A 2 m glider needs a horizontal tail with its elevator. In mm: x aft from the nose, y from the centre line, z up from the belly.

- It lies on a flat seat at z 98. A plastic fin foot on top, x 872–936 and 12.7 wide, with its underside at z 104, clamps it; the foot's two bosses, 7.5 in diameter, pass through at x 886 and 924 down to the seat.
- Area about 0.055 m²; air load up to 13 N at 25 m/s.
- The elevator moves 20° each way about a line at x 966. One control horn, base 11 × 12, drives both sides from y −16; it and its backplate grip 6 of thickness.
- The rudder stands on the centre line and swings 25° each way, behind x 981.
- This far aft, each gram needs more than a gram in the nose.
- Yearly quantity 10,000, with little hand work.

Tail and elevator are one steam-moulded piece of bead foam, so there are no hinges to fit. A web 0.6 mm thick between two vee grooves is the hinge. Beads fill no gap under 3 mm, so the mould is filled at least 2.4 mm open, and its two ridges crush the beads to the web as it shuts; how well the web fills and how long it lasts are to be proved by test. Each vee opens 24°, enough for 20° of travel.

The foam weighs 150 kg/m³, so I keep the plate thin: 7.5 mm at the middle and 6 mm at y 190. Half the load, 6.5 N about 110 mm out, bends the fixed part, at its boss holes, with about 1 MPa, which is to be proved by test. The span is 472 mm.

The rudder needs a notch, but one horn has to move both halves. So the notch starts at x 981 and leaves a bridge of elevator ahead of it, where the horn sits in its own flats. The notch widens from 28 to about 61 mm at the trailing edge, to follow the rudder's swing.

The fin foot sinks into a shallow recess, which locates it, and its bosses pass through 7.8 mm holes.

The part in FreeCAD (millimetres):

```python
"""Tailplane."""

import math
import FreeCAD as App
import Part
from FreeCAD import Vector

FAR = 300  # reach of a cut that goes right through
SIDES = (-1, 1)  # left, right
TAIL_SEAT = 98
TAIL_SCREWS = (886, 924)
TRAILING_EDGE = 3  # the thinnest wall that foam fills
WEB = 0.6
WEB_LAND = 2.5
TAILPLANE = [(0, 853, 1002, 7.5), (190, 890, 996, 6)]
TAILPLANE_TIP = [TAILPLANE[-1], (205, 895, 995.5, 5.9), (218, 905, 995, 5.6), (228, 920, 994, 5.2), (234, 940, 991, 4.5), (236, 958, 985, 3.8)]
ELEVATOR_X = 966
ELEVATOR_NOTCH = [(981, 14), (1004, 33)]  # x and half width: the rudder swings 25 degrees in it at any elevator angle
FIN = [(62, 810, 1004, 8), (140, 864, 1019, 8), (255, 943, 1041, 6)]
FOOT = (872, 936, 11, 1.5)  # front, rear, height, wall
FOOT_BOSS = 7.5
FOOT_PAD = (14, 0.7)  # pads on the foot's sides: length, and height over the side
FOOT_SQUEEZE = 0.6  # the foot presses so far into the tailplane when its bosses meet the seat
HORN_BASE = (11, 12)
HORN_GRIP = 6
HORN_AFT = 9
HORN_SCREWS = [(1, -3.4), (1, 3.4)]
HORN_BOSS = 3.6
ELEVATOR_HORN_Y = -16
TAIL_MID = TAIL_SEAT + TAILPLANE[0][3] / 2
TAIL_TOP = TAIL_SEAT + TAILPLANE[0][3]
FOOT_HALF = FIN[0][3] / 2 + FOOT[3] + FOOT_PAD[1] + 0.1


def tan(degrees):
    return math.tan(math.radians(degrees))


def faired(rows, step):
    """More rows, on curves that pass through the given ones and never overshoot them."""
    spans = [max(math.dist(a[:2], b[:2]), math.dist(a[2:4], b[2:4])) for a, b in zip(rows, rows[1:])]
    rates = [[(q - p) / h for p, q in zip(a, b)] for a, b, h in zip(rows, rows[1:], spans)]
    inner = [[3 * (g + h) / ((g + 2 * h) / p + (2 * g + h) / q) if p * q > 0 else 0 for p, q in zip(a, b)] for a, b, g, h in zip(rates, rates[1:], spans, spans[1:])]
    slopes = [rates[0], *inner, rates[-1]]
    starts = [sum(spans[:k]) for k in range(len(spans) + 1)]
    marks = [0]
    while marks[-1] < starts[-1]:  # close together where the rows are, and opening out gently
        marks.append(marks[-1] + min(step, *(0.7 * h + 0.15 * max(s - marks[-1], marks[-1] - s - h, 0) for s, h in zip(starts, spans))))
    out = []
    for mark in (m * starts[-1] / marks[-1] for m in marks):
        k = min(sum(s <= mark for s in starts), len(spans)) - 1
        h, t = spans[k], (mark - starts[k]) / spans[k]
        out.append([(1 + 2 * t) * (1 - t) ** 2 * a + t * (1 - t) ** 2 * h * p + t * t * (3 - 2 * t) * b + t * t * (t - 1) * h * q for a, b, p, q in zip(rows[k], rows[k + 1], slopes[k], slopes[k + 1])])
    return out


def rod(start, end, d):
    """A round bar between two points."""
    way = Vector(*end) - Vector(*start)
    return Part.makeCylinder(d / 2, way.Length, Vector(*start), way)


def round_rect(x0, x1, y0, y1, z, radius):
    """A level rectangle with round corners."""
    corners = [(x1 - radius, y1 - radius, 0), (x0 + radius, y1 - radius, 90), (x0 + radius, y0 + radius, 180), (x1 - radius, y0 + radius, 270)]
    arcs = [Part.makeCircle(radius, Vector(x, y, z), Vector(0, 0, 1), turn, turn + 90) for x, y, turn in corners]
    edges = []
    for arc, following in zip(arcs, arcs[1:] + arcs[:1]):
        edges += [arc, Part.makeLine(arc.valueAt(arc.LastParameter), following.valueAt(following.FirstParameter))]
    return Part.Wire(edges)


def mound(x0, x1, half, z0, z1, taper, radius, y=0):
    """A drafted block with round corners, x0 to x1 by twice half at z1, and wider towards z0."""
    grow = abs(z1 - z0) * tan(taper)
    rims = [round_rect(x0 - g, x1 + g, y - half - g, y + half + g, z, radius + g) for z, g in ((z0, grow), (z1, 0))]
    return Part.makeLoft(rims, True, True)


def plan(rows):
    """The corners of a symmetric plan view, from x and half width."""
    return [(x, -y) for x, y in rows] + [(x, y) for x, y in rows[::-1]]


def tip_rows(rows, step):
    return [row[:1] + row[1:2] + row[3:] for row in faired([(row[0], row[1], *row[:1], *row[2:]) for row in rows], step)]


def prism(points, way):
    """A polygon's face, extruded."""
    corners = [Vector(*point) for point in points]
    return Part.Face(Part.makePolygon(corners + corners[:1])).extrude(way)


def hinge_groove(x, z, y0, y1, way, flank):
    """One side of a foam hinge: a vee along y that leaves the web."""
    floor, deep = z + way * WEB / 2, 14
    return prism([(x - WEB_LAND / 2, y0, floor), (x + WEB_LAND / 2, y0, floor), (x + WEB_LAND / 2 + deep * tan(flank), y0, floor + way * deep), (x - WEB_LAND / 2 - deep * tan(flank), y0, floor + way * deep)], Vector(0, y1 - y0, 0))


def horn_pocket(place):
    """Two flats for a horn and its backplate, and the holes for the backplate's bosses."""
    long, wide = (size / 2 + 0.3 for size in HORN_BASE)
    cuts = [mound(-HORN_AFT, long + 12, wide, 6, 0, 2, 1), mound(-HORN_AFT, long, wide, -HORN_GRIP - 8, -HORN_GRIP, 2, 1)]
    cuts += [rod((x, y, -HORN_GRIP - 1), (x, y, 1), HORN_BOSS + 0.2) for x, y in HORN_SCREWS]
    return [cut.transformed(place.toMatrix()) for cut in cuts]


def plate_section(le, te, thick, place):
    """A tail section: round nose, flat sides and a tapered rear; place turns (x, height) into a point."""
    nose, tail, half = min(24, 0.4 * (te - le)), min(27, 0.45 * (te - le)), thick / 2
    front = [place(le + nose * (1 - math.cos(turn)), half * math.sin(turn)) for turn in (math.pi * k / 8 for k in range(-4, 5))]
    rear = [front[-1], place(te - tail, half), place(te, TRAILING_EDGE / 2), place(te, -TRAILING_EDGE / 2), place(te - tail, -half), front[0]]
    curve = Part.BSplineCurve()
    curve.interpolate(Points=front, Parameters=[float(k) for k in range(9)])
    return Part.Wire([curve.toShape(), *(Part.makeLine(a, b) for a, b in zip(rear, rear[1:]))])


def elevator_horn_place():
    return App.Placement(Vector(ELEVATOR_X + HORN_AFT, ELEVATOR_HORN_Y, TAIL_MID - HORN_GRIP / 2), App.Rotation(Vector(1, 0, 0), 180))


def section(y, le, te, thick, side):
    return plate_section(le, te, thick, lambda x, h: Vector(x, side * y, TAIL_MID + h))


tailplane = Part.makeLoft([section(*TAILPLANE[1], -1), section(*TAILPLANE[0], 1), section(*TAILPLANE[1], 1)], True, True)
for side in SIDES:
    tip = Part.makeLoft([section(*row, side) for row in tip_rows(TAILPLANE_TIP, 12)], True, False, False, 8)
    tailplane = tailplane.fuse(tip).removeSplitter()
tailplane = tailplane.cut([hinge_groove(ELEVATOR_X, TAIL_MID, -FAR, FAR, way, 12) for way in SIDES])
tailplane = tailplane.cut(prism([(x, y, TAIL_MID - 10) for x, y in plan(ELEVATOR_NOTCH)], Vector(0, 0, 20)))
tailplane = tailplane.cut(horn_pocket(elevator_horn_place()))
front, rear, _, wall = FOOT
tailplane = tailplane.cut(mound(front - 0.2, rear + 0.2, FOOT_HALF + 0.3, TAIL_TOP + 1, TAIL_TOP - wall + FOOT_SQUEEZE, 2, 0.5))
tailplane = tailplane.cut([rod((x, 0, TAIL_SEAT - 1), (x, 0, TAIL_TOP), FOOT_BOSS + 0.3) for x in TAIL_SCREWS])

result = tailplane
Part.show(result)
```
